- Carries two folding propeller blades on a drone's motor.
- Datum: the top of the motor's bell, on its axis. A 12 mm pilot stands 4 mm out of it, and four M5 threads lie below at x = ±13, y = ±8.
- Blades pivot at y = ±55 on 14 mm steel pins. Their roots are 50 mm across and 15 thick, with a 1 mm washer on each face.
- A wave spring, 30 mm outside, 22 inside and 1.8 high when fitted, presses on each lower washer.
- A top plate closes the joint and holds the pins' upper ends.
- Folded blades hang up to 27 mm below their mid-height. They must clear the controller, whose top is 16 mm below the datum.
- Load: 220 N of thrust; each blade also pulls outward with about 3.3 kN at 2,300 rpm.
- Dust and spray. Yearly need: 2,000.

The blades' pull governs, and the pins must stay parallel, so the hub is one piece of 6061-T6 milled from flat bar.

A 7 mm bar joins two ears of 38 mm to a 50 mm middle. Under the spring's recess, 5.6 mm of metal remains beside the pin. If one ear took a blade's whole 3.3 kN, it would see 3,300 / (24 x 5.6) = 25 MPa of tension. But the pull acts 13.1 mm above the ear's middle, and would also bend an ear that held the pin alone: 3,300 x 13.1 / (24 x 5.6² / 6) = 345 MPa, past the alloy's yield of about 275 MPa. So the joint depends on the top plate, which holds the pin's upper end and shares the load; the rotor must never turn without it.

A round foot, 42 mm across and 7 high, lifts the bar off the bell. The blades' mid-height is then 23 mm above the datum, and their lowest edges pass the controller with about 12 mm to spare.

A post of 36 x 26 mm rises 17.4 mm between the blades. The four M5 screws run through it, so they clamp plate, post and bell without squeezing the blades. The springs lie in recesses 1.4 mm deep and leave 0.4 mm of play. The pins are pressed in, and the bar's lower edge is rounded by 3 mm.

CAD program (build123d, mm):

```python
"""Hub. The top of the motor's bell, the brief's datum, lies at z = 88."""

import math
from build123d import *

BELL_Z = (38, 88)
SHAFT_PILOT = 12
HUB_SCREWS = [(x, y) for x in (-13, 13) for y in (-8, 8)]
HUB_D, HUB_FOOT, HUB_BAR, HUB_EAR, HUB_POST, HUB_ROUND = 50, 42, (95, 102), 19, (36, 26), 3
BLADE_PITCH = 55
BLADE_ROOT_H = 15
BLADE_WASHER = (38, 1)
BLADE_PIN_D = 14
BLADE_SPRING, BLADE_PLAY = (30, 22, 1.8), 0.4  # a nested wave spring in the hub presses with 210 N: 1.1 N m of friction against 0.5 of the blade's weight
HUB_TOP = HUB_BAR[1] + BLADE_PLAY + BLADE_ROOT_H + 2 * BLADE_WASHER[1]
UP = (Align.CENTER, Align.CENTER, Align.MIN)
SIDES = (1, -1)


def outline(points, radius=0.0):
    """A polygon; a corner's third number is its own radius."""
    if sum(a[0] * b[1] - a[1] * b[0] for a, b in zip(points, points[1:] + points[:1])) < 0:
        points = points[::-1]
    with BuildSketch() as shape:
        Polygon(*[p[:2] for p in points], align=None)
        for p in points:
            if r := p[2] if len(p) > 2 else radius:
                fillet(shape.vertices().sort_by_distance((*p[:2], 0))[0], r)
    return shape.face()


hub_ears = [(0, s * BLADE_PITCH) for s in SIDES]


def hub_bar(middle, ear):
    """Two round ears, joined by straight sides to a round middle."""
    lean = math.asin((middle - ear) / BLADE_PITCH)
    half = [(middle * math.cos(lean), middle * math.sin(lean)), (ear * math.cos(lean), BLADE_PITCH + ear * math.sin(lean))]
    with BuildSketch() as bar:
        Circle(middle)
        with Locations(*hub_ears):
            Circle(ear)
        for s in SIDES:
            add(outline([(x, s * y) for x, y in half] + [(-x, s * y) for x, y in reversed(half)]))
    return bar.face()


def hub_post():
    return outline([(a * HUB_POST[0] / 2, b * HUB_POST[1] / 2) for a, b in ((1, 1), (-1, 1), (-1, -1), (1, -1))], 5)


with BuildPart() as hub:
    extrude(Pos(0, 0, HUB_BAR[0]) * hub_bar(HUB_D / 2, HUB_EAR), HUB_BAR[1] - HUB_BAR[0])
    fillet(hub.edges().group_by(Axis.Z)[0], HUB_ROUND)
    with Locations((0, 0, BELL_Z[1])):
        Cylinder(HUB_FOOT / 2, HUB_BAR[0] - BELL_Z[1], align=UP)
    extrude(Pos(0, 0, HUB_BAR[1]) * hub_post(), HUB_TOP - HUB_BAR[1])
    Hole(SHAFT_PILOT / 2)
    with Locations(*HUB_SCREWS):
        Hole(5.5 / 2)
    with Locations(*[(*p, HUB_BAR[1]) for p in hub_ears]):
        CounterBoreHole(BLADE_PIN_D / 2 - 0.015, BLADE_SPRING[0] / 2 + 0.5, BLADE_SPRING[2] - BLADE_PLAY)

result = hub.part
```
